The square centre frame of a glass lifter is also its vacuum reserve. This is its right-hand side, where air enters and leaves.

- The frame is 330 mm square outside. The upper and lower sides are 47.6 mm square in section and meet this one on 45-degree planes; air must pass at both corners.
- Two 15.9 mm hose nipples enter the face toward the glass, 105 mm above and below the middle and 139 mm from the frame's centre.
- A steel plate joins the inner face. Near each end, an arm leaves the outer face at 45 degrees and may bring a moment of 0.56 kN m.
- Vacuum to -82 kPa, airtight for years.
- 200 a year.

A member that carries load and holds vacuum suggests closed tube. I take S355 box tube, 47.6 mm square with a 3 mm wall, and saw a 45-degree mitre at each end. It is 282.4 mm long along its middle and 330 mm along its outer side. The open mitres join the bores into one chamber, of which this side holds about 0.49 litre.

An arm's 0.56 kN m arrives at 45 degrees, so 0.40 kN m of it twists the tube. With 1,990 mm² inside the wall's middle line, that is 396,000 / (2 × 1,990 × 3) = 33 MPa. The vacuum bends the flat walls with about 8 MPa.

Two 16 mm holes take the nipples with little gap, so their welds seal easily. They lie 210 mm apart and 2.2 mm inward of the tube's middle. Both go through one wall only. The outside is powder coated after welding.

The model, in FreeCAD:

```python
"""Port tube. X runs down its middle line from the frame's upper corner, Y points out of the frame and -Z toward the glass."""

import math

import FreeCAD as App
import Part
from FreeCAD import Vector

TUBE, TUBE_WALL, TUBE_CORNER = 47.625, 3, 5
RING = 165  # half the ring's width
TANK_PORT_X, TANK_PORT_Z = 139, 105
NIPPLE_HOLE = 16


def rod(d, z0, z1):
    return Part.makeCylinder(d / 2, z1 - z0, Vector(0, 0, z0))


def rounded_bar(width, height, corner, x0, x1):
    """Bar along X from x0 to x1, its long edges rounded."""
    bar = Part.makeBox(x1 - x0, width, height, Vector(x0, -width / 2, -height / 2))
    if corner > 0:
        long_edges = [e for e in bar.Edges if e.BoundBox.XLength > (x1 - x0) / 2]
        bar = bar.makeFillet(corner, long_edges)
    return bar


def box_tube(width, height, wall, corner, length, start=0, end=0):
    """Box tube along X from 0 to length, its ends mitred across Y."""
    x0, x1 = -width, length + width
    outer = rounded_bar(width, height, corner, x0, x1)
    inner = rounded_bar(width - 2 * wall, height - 2 * wall, corner - wall, x0, x1)

    start_run = width * math.tan(math.radians(start))
    end_run = width * math.tan(math.radians(end))
    outline = Part.makePolygon([
        Vector(-start_run, -width, -height),
        Vector(length - end_run, -width, -height),
        Vector(length + end_run, width, -height),
        Vector(start_run, width, -height),
        Vector(-start_run, -width, -height),
    ])
    mitred = Part.Face(outline).extrude(Vector(0, 0, 2 * height))
    return outer.common(mitred).cut(inner)


def make_ring_tube():
    return box_tube(TUBE, TUBE, TUBE_WALL, TUBE_CORNER, 2 * RING - TUBE, -45, 45)


TANK_PORTS = [Vector(RING - TUBE / 2 + z, TANK_PORT_X - RING + TUBE / 2, -TUBE / 2) for z in (-TANK_PORT_Z, TANK_PORT_Z)]

tube = make_ring_tube()
for port in TANK_PORTS:
    tube = tube.cut(rod(NIPPLE_HOLE, -1, TUBE_WALL + 1).translated(port))

result = tube
Part.show(result)
```
